A small camera hangs between two metal guards on a quadcopter's nose. This piece fills the left guard's opening and takes the camera's M2 side screws, so that the pilot can set the tilt by hand.

Datum: x from the craft's centre to the tail, z from its underside, y from the guard's middle plane.
- The guard spans y = ±2.75. Its opening has a floor at z = 5.5, a step up at x = −47.8, a front wall near x = −60.9 and a roof at z = 30.2. It is open to the rear above z = 7.9. Its lower front corner slopes from (−58.8, 5.5) to (−60.8, 8).
- On the inner side a web, 2.1 mm thick, fills the upper front corner from (−60.4, 22) to (−52.7, 30.2).
- A 3 mm screw rises through the floor at x = −51.2, y = 0, to z = 12 and must hold the piece.
- The camera's side is at y = 2.95. Its screws lie between x = −55 and −46, z = 17 and 24.

We make 400 a year, for outdoor use.

The shape has two layers, a blind hole and several slots, and 400 a year won't pay for a mould. Nylon powder printing makes it in one go, lying on its flat inner face. PA12 also takes a formed thread, which a soft print would hold poorly. The price is that it doesn't damp the camera.

A rib 3.4 mm thick sits in the guard's opening and comes to rest against the web. A leaf 2.3 mm thick lies on the camera side, is cut back below the web, and widens to the rear to reach the camera's screws.

The piece stands on the floor of the opening and has 0.15 mm of play at the front wall and at the rear step. The screw forms about 6 mm of thread in a 2.4 mm pilot hole and draws it down. A ramp above braces the leaf and covers the screw's tip.

Three slots and a hole, all 2.3 mm wide, give the M2 screws a choice of places for the tilt.

CAD program (build123d, mm):

```python
"""Left camera holder. A thick rib that sits in the cheek (the guard), and a thin leaf that takes the camera's screws. Placed by the brief's datum, with +y toward the camera."""

import math
from typing import NamedTuple
from build123d import *

class Lobe(NamedTuple):
    """A round end of an outline, about a centre. The other stations of an outline are corners (x, y, radius)."""
    x: float
    y: float
    r: float


LEAD_IN = 0.3  # chamfer at the pilot hole's mouth and round the inner face
CHEEK_Y = 13
CAGE_FRONT_X = -51.2
CHEEK_T = 5.5
FOOT_Z, BAR_Z, SEAT_Z, SEAT_X = 7.9, 30.2, 5.5, -47.8
CHEEK_SEAT = [(SEAT_X, SEAT_Z, 1.6),  # radius for a 3 mm cutter
              (-58.8, SEAT_Z, 2.5), (-60.8, 8, 2.5), (-60.9, 17, 30)]
CHEEK_CORNER = [(-60.1, 25, 3), (-54.8, BAR_Z, 3)]
WEB_T = 2.1
CAMERA_GAP = 20.1
HOLDER_T = CHEEK_Y + CHEEK_T / 2 - CAMERA_GAP / 2
HOLDER_LEAF_T = HOLDER_T - CHEEK_T + WEB_T  # the rib goes in until it meets the web
HOLDER_PLAY = 0.15
HOLDER_REAR_X = SEAT_X - HOLDER_PLAY
HOLDER_BLOCK_Z, HOLDER_TOP_Z, HOLDER_RIB_X = 12.7, 25.3, -58
HOLDER_RAMP_W, HOLDER_RAMP_H, HOLDER_BLEND_R = 2.8, 2.2, 0.8
HOLDER_WRIST_Z = 13.5  # where the leaf widens to the rear
HOLDER_PILOT_D, HOLDER_PILOT_Z = 2.4, 12.6
HOLDER_LEAF = [(-62, 4, 0), (HOLDER_REAR_X, 4, 0), (HOLDER_REAR_X, HOLDER_WRIST_Z, 1), (-44, 15.8, 2.5), (-44, 24.7, 2.5), (-50, 24.7, 2),
               (-51.5, 25.9, 2), (-56.3, 25.9, 0.5), (-62, 19.8, 0)]
HOLDER_RIB = [(-62, 4, 0), (HOLDER_REAR_X, 4, 0), (HOLDER_REAR_X, HOLDER_BLOCK_Z, 0), (HOLDER_RIB_X, HOLDER_BLOCK_Z, 2.5),
              (HOLDER_RIB_X, 22.6, 1.5), (-55.4, 23.8, 0.6), (-55.4, HOLDER_TOP_Z, 0.6), (-62, HOLDER_TOP_Z, 0)]
CAMERA_SLOT_W = 2.3  # M2 side screws of the camera
CAMERA_SLOTS = [((-55.2, 18.7), (-53.8, 18.2)), ((-50.3, 17.9), (-46.9, 16.9)), ((-52.9, 23.6), (-51.7, 23.1))]
CAMERA_HOLE = (-46.5, 22.3)
HOLDER_EYE, HOLDER_EYE_D = (-56.4, 9.3), 4.2


def from_below(x, y, z=0):
    return Location((x, y, z), (180, 0, 0))


def outline(stations):
    """A face of straight lines and tangent arcs through corners and round lobes; past lobes it runs counter-clockwise."""
    spots = [(Vector(s[0], s[1]), s.r if isinstance(s, Lobe) else 0) for s in stations]
    ways = [(b - a).normalized().rotate(Axis.Z, math.degrees(math.asin((ra - rb) / (b - a).length)))
            for (a, ra), (b, rb) in zip(spots, spots[1:] + spots[:1])]
    bends = []
    for station, (at, lobe), come, go in zip(stations, spots, ways[-1:] + ways, ways):
        if lobe:
            bends.append((at + come.rotate(Axis.Z, -90) * lobe, come, at + go.rotate(Axis.Z, -90) * lobe))
        else:
            lead = station[2] * math.tan(math.radians(come.get_angle(go)) / 2)
            bends.append((at - come * lead, come, at + go * lead))
    edges = []
    for (start, come, end), following in zip(bends, bends[1:] + bends[:1]):
        if start != end:
            edges.append(Edge.make_tangent_arc(start, come, end))
        edges.append(Edge.make_line(end, following[0]))
    face = Face(Wire(edges))
    return face if face.normal_at().Z > 0 else -face


def side_plane(y):
    """A sketch plane at y with the frame's x and z as its axes; it faces -y."""
    return Plane.XZ.offset(-y)


inner = HOLDER_T - CHEEK_T / 2
with BuildSketch() as seat:
    add(outline([*CHEEK_SEAT, *CHEEK_CORNER, (0, BAR_Z, 0), (0, FOOT_Z, 0), (SEAT_X, FOOT_Z, 0)]))
    offset(amount=-HOLDER_PLAY)
room = Pos(0, -HOLDER_PLAY) * seat.sketch  # it stands on the cheek's foot, with play everywhere else
with BuildPart() as holder:
    with BuildSketch(side_plane(inner)):
        add(outline(HOLDER_LEAF))
        add(room, mode=Mode.INTERSECT)
    extrude(amount=HOLDER_LEAF_T)
    with BuildSketch(side_plane(inner - HOLDER_LEAF_T)):
        add(outline(HOLDER_RIB))
        add(room, mode=Mode.INTERSECT)
    extrude(amount=HOLDER_T - HOLDER_LEAF_T)
    chamfer(holder.faces().sort_by(Axis.Y)[-1].edges(), LEAD_IN)
    root, low = inner - HOLDER_LEAF_T, HOLDER_BLOCK_Z - 2
    with BuildSketch(Plane.XY.offset(HOLDER_BLOCK_Z)):  # the rib blends into the leaf
        with Locations((HOLDER_RIB_X + HOLDER_BLEND_R, root - HOLDER_BLEND_R)):
            Rectangle(HOLDER_BLEND_R, HOLDER_BLEND_R, align=(Align.MAX, Align.MIN))
            Circle(HOLDER_BLEND_R, mode=Mode.SUBTRACT)
    extrude(amount=HOLDER_TOP_Z - HOLDER_BLOCK_Z - 1)
    with BuildSketch(Plane.YZ.offset(HOLDER_RIB_X)):  # a ramp braces the leaf and covers the screw's tip
        Polygon((root - HOLDER_RAMP_W, low), (root, low), (root, HOLDER_BLOCK_Z + HOLDER_RAMP_H), (root - HOLDER_RAMP_W, HOLDER_BLOCK_Z), align=None)
    extrude(amount=HOLDER_REAR_X - HOLDER_RIB_X)
    with BuildSketch(side_plane(inner)):
        for a, b in CAMERA_SLOTS:
            SlotCenterPoint((Vector(a) + Vector(b)) / 2, b, CAMERA_SLOT_W)
        with Locations(CAMERA_HOLE):
            Circle(CAMERA_SLOT_W / 2)
        with Locations(HOLDER_EYE):
            Circle(HOLDER_EYE_D / 2)
    extrude(amount=HOLDER_T, mode=Mode.SUBTRACT)
    with Locations(from_below(CAGE_FRONT_X, 0, SEAT_Z)):
        CounterSinkHole(HOLDER_PILOT_D / 2, HOLDER_PILOT_D / 2 + LEAD_IN, HOLDER_PILOT_Z - SEAT_Z, 90)

result = holder.part
```
